The whole harvester head swings from two short pins, one on each flank. Each pin sits in a boss on the frame's side plate. That boss is your part: two a head, 300 a year.

Measure outward from the inner face of the side plate. The plate fills 0 to 15 mm, a doubler 15 to 40. Two cylinder lugs sit round the boss at 40 to 55 and 97 to 112. The swinging arm fills 128 to 148; between it and the boss there must be 6.5 mm for a bush flange, shims and play. The pin has a 50 mm shank, 70 mm long, below a 60 mm journal whose shoulder must seat on the boss. An M20 screw through the pin pulls it in.

At worst the arm loads the pin with 167 kN, across its axis: 80 kN from the crane and 87 kN from the tilt cylinder. The two bosses must line up.

This is a cantilever. The load acts at 138 mm, in the middle of the arm, and the doubler's face is at 40 mm, so the boss sees at most 167 kN × 98 mm = 16.4 kNm there. A diameter of 90 mm gives 71,600 mm³ and 229 MPa, which S355 bears.

The boss ends at 121.5 mm, 6.5 mm short of the arm. Its inner 15 mm are turned down to 70 mm and pass through the side plate. The step rests on the plate's outer face and sets the depth before welding.

The 50 mm bore is 72 mm deep, 2 mm more than the shank, so that the pin seats on its shoulder and not on the floor. Beyond it an M20 thread runs right through, which gives the screw all the length it can use.

It is turned from bar. The 50 mm bore is finished in the welded frame, in line with the opposite one.

CAD program (FreeCAD, mm):

```python
"""Tilt boss."""

import FreeCAD as App
import Part
from FreeCAD import Vector

END_PLAY, SHIM_T = 0.5, 2  # a pack of DIN 988 shims at each end of a pivot takes up what welding leaves, down to this play
DECK_HALF = 200
SIDE_T = 15
TILT_X = 328
TILT_BOSS_D = 90
TILT_SHANK_D = 50
TILT_SHANK_L = 70
BUSH_FLANGE_T = 4
END_ROOM = BUSH_FLANGE_T + SHIM_T + END_PLAY


def section(*corners):
    """Half the section of a round piece, from corners (diameter, z), or (diameter, z, chamfer)."""
    points, cut = [Vector(c[0] / 2, 0, c[1]) for c in corners], []
    for k, (p, corner) in enumerate(zip(points, corners)):
        if len(corner) > 2:
            for q in (points[k - 1], points[(k + 1) % len(points)]):
                cut.append(p + (q - p).normalize() * corner[2])
        else:
            cut.append(p)
    return Part.Face(Part.makePolygon(cut + cut[:1]))


def turned(*corners):
    return section(*corners).revolve(Vector(0, 0, 0), Vector(0, 0, 1), 360)


length = TILT_X - END_ROOM - DECK_HALF
floor = length - TILT_SHANK_L - 2

result = turned((20, 0, 1), (TILT_BOSS_D - 20, 0, 1), (TILT_BOSS_D - 20, SIDE_T), (TILT_BOSS_D, SIDE_T, 1), (TILT_BOSS_D, length, 1), (TILT_SHANK_D, length, 1), (TILT_SHANK_D, floor), (20, floor))
Part.show(result)
```
